An electric actuator lifts each floor tool on our scrubber by a 10 mm pin. On the floor the tool must be free to follow bumps while the actuator stands still. Two equal cheeks on the tool's arm, one each side of the actuator's eye, hold the pin. Design the cheek.

Datum is the flat top of the arm's steel web, on which it stands. When the tool hangs from the actuator, the pin's centre is 22 mm above the web. From there it needs 10 mm of free travel downward, and at the bottom it must be able to press the tool down. The eye has a radius of 11 mm and must never touch the web.

The actuator lifts with 1,000 N and holds 2,500 N at rest, for instance when someone stands on a raised tool; two cheeks share it. Dirty water everywhere. Three arms make six per machine, 1,800 a year.

A slot gives the free travel without any moving part. The cheek is 4 mm S235, laser cut, with a straight foot to weld to the web.

The slot is 10.4 mm wide for the 10 mm pin. Its upper end stops the pin at 22 mm, where the tool hangs. Its lower end stops it at 11.8 mm, which gives 10.2 mm of float. There the eye's underside is still 0.8 mm above the web, so the pin presses and not the eye.

At rest one cheek holds 1,250 N. On the pin's width that is 1,250 / (10 × 4) = 31 MPa. Above the slot 9 mm of steel remain, which carry the same load with about 17 MPa of shear.

The foot is 36 mm wide and the sides taper to 28 mm at the top, 36 mm up. That gives a longer weld where the side loads end. The upper corners are rounded to 12 mm.

The part in CadQuery (millimetres):

```python
"""Slotted lug. One cheek of a fork. Lifted, it hangs on the slot's upper end; on the floor it floats; at the lower end it is pressed down."""

import cadquery as cq

LUG_REACH = 22
LINK_T = 4
FLOAT = 10


def slot(d, x, y0, y1):
    """An upright slot between two centres."""
    return (
        cq.Workplane("YZ")
        .center(x, (y0 + y1) / 2)
        .slot2D(y1 - y0 + d, d, 90)
        .extrude(LINK_T)
    )


flat = (
    cq.Workplane("YZ")
    .polyline([(18, 0), (14, LUG_REACH + 14), (-14, LUG_REACH + 14), (-18, 0)])
    .close()
    .extrude(LINK_T)
    .edges("|X and >Z")
    .fillet(12)
)

result = flat.cut(slot(10.4, 0, LUG_REACH - FLOAT, LUG_REACH - 0.2))
```
